Patients in a gait trainer steady themselves on two upright hand grips, one at the front of each arm rest. This part is the core of a grip.

Heights are from the top face of the arm rest's tube, on the grip's axis.

- Below: the tube's 3 mm wall has a 12.5 mm hole. Under it, from -3 mm down, is a block with an M12 thread, 23.6 mm deep.
- Round it: a soft sleeve of 22 mm bore from 17 to 86 mm.
- Above: a head of 32 mm diameter seats at 86 mm; it has an M12 thread 18 mm deep.
- A 3 mm cable runs up the axis into the head.
- Load: 400 N downward from the hand, and sideways pull in use.
- Bare surfaces are touched and wiped daily.
- 200 a year, the same for left and right.

Every interface lies on one axis, so this is a turned part, from 6061-T6 bar. Polishing gives the bare zone a surface that wipes clean.

The lower M12 stud ends at -15 mm and has 12 mm of thread in the block. Above it a 40 mm collar, 3 mm thick at its rim, sits on the tube. It spreads the 400 N over 1,130 mm², or 0.35 MPa, and when the stud is tight it is the collar's width that resists a sideways pull, not the stud's neck alone.

From the collar the post tapers to 31 mm, and at 17 mm it steps down to 22 mm for the sleeve. That step is the sleeve's lower stop. At 86 mm the shoulder under the upper stud seats the head, which shuts the sleeve in. The upper stud ends at 101 mm, 3 mm short of the bottom of the head's thread.

Both threads have a 3 mm undercut, so the shoulders seat fully. A 5 mm bore runs right through for the cable.

CAD program (build123d, mm):

```python
"""Grip post."""

import math
from build123d import *

def outline(*corners):
    """A polygon; a corner's third number rounds it."""
    with BuildSketch() as s:
        with BuildLine():
            at = [Vector(c[0], c[1]) for c in corners]
            ends = []
            for k, c in enumerate(corners):
                a, b = at[k - 1] - at[k], at[(k + 1) % len(at)] - at[k]
                reach = min(c[2] / math.tan(math.radians(a.get_angle(b)) / 2), 0.49 * a.length, 0.49 * b.length) if len(c) > 2 else 0
                ends.append((at[k] + a.normalized() * reach, at[k] + b.normalized() * reach))
                if reach:
                    TangentArc(*ends[k], tangent=-a)
            for k in range(len(at)):
                Line(ends[k - 1][1], ends[k][0])
        make_face()
    return s.sketch


def turned(*profile, mode=Mode.ADD):
    """Revolves corners (radius, z) about Z."""
    revolve(Plane.XZ * outline(*profile), Axis.Z, mode=mode)


GRIP_SLEEVE = (17, 86)

low, high = GRIP_SLEEVE
with BuildPart() as p:
    turned((2.5, -15), (5, -15), (6, -14), (6, -3), (4.7, -3), (4.7, 0), (20, 0), (20, 3), (18, 5), (15.5, 6), (15.5, low), (11, low), (11, high),
           (4.7, high), (4.7, high + 3), (6, high + 3), (6, high + 14), (5, high + 15), (2.5, high + 15))

result = p.part
```
